Two battery packs, 26.6 kg together, stand side by side in a drone's bay and need one hold-down that comes off by hand at every swap. Each pack is 259 mm long and has a 24 mm wide ledge along the side that faces the other; the ledges lie level with each other, 0.8 mm apart, with the pack tops 8 mm above them. M6 bolts stand up 185 mm to each side of the middle and take knurled nuts, and the lock nuts round their feet end 1 mm below the ledges' level. The hold-down must bear three times the packs' weight upward, 780 N, without staying bent, in all weather. 100 a year.

One flat plate across both ledges holds both packs with two nuts. It is laser-cut from 6061-T6 sheet, which needs no tool at 100 a year, then brushed at the edges and anodised.

The plate is 394 mm long. Over the packs it is 44 mm wide, so it covers 21.6 mm of each ledge and stays 2.4 mm clear of the steps behind them. Toward the bolts, where the bending fades, it narrows to 24 mm.

Thickness comes from the load. With 780 N spread over the packs' length and held at the two bolts, the middle sees 47 N m. At 6 mm that is 178 MPa. 6061-T6 sheet is guaranteed to yield no lower than 240, so the plate springs back. 5052-H32 typically yields at about 195, but its sheet is only guaranteed to 160, so a plate of it could be 11% overloaded and stay bent. A 5 mm plate would reach 256 MPa, and could stay bent even in 6061-T6. Six millimetres also stays below the pack tops.

The holes are 7 mm, loose enough to drop over both bolts at once. As the lock nuts end lower, the plate presses on the packs and not on them.

CAD program (CadQuery, mm):

```python
"""Pack keeper. Lies on the ledges of both packs"""

import cadquery as cq

BEAM_AT = 185
KEEPER_T = 6  # of 6061-T6; 5052-H32 could stay bent
BOTH = (-1, 1)

keeper = (
    cq.Workplane("XY")
    .polyline([
        (BEAM_AT + 12, -12),
        (BEAM_AT + 12, 12),
        (130, 22),
        (-130, 22),
        (-BEAM_AT - 12, 12),
        (-BEAM_AT - 12, -12),
        (-130, -22),
        (130, -22),
    ])
    .close()
    .extrude(KEEPER_T)
    .edges("|Z and (>Y or <Y)")
    .fillet(20)
    .edges("|Z and (>X or <X)")
    .fillet(6)
    .faces(">Z")
    .workplane(origin=(0, 0, KEEPER_T))
    .pushPoints([(s * BEAM_AT, 0) for s in BOTH])
    .hole(7)
)

result = keeper
```
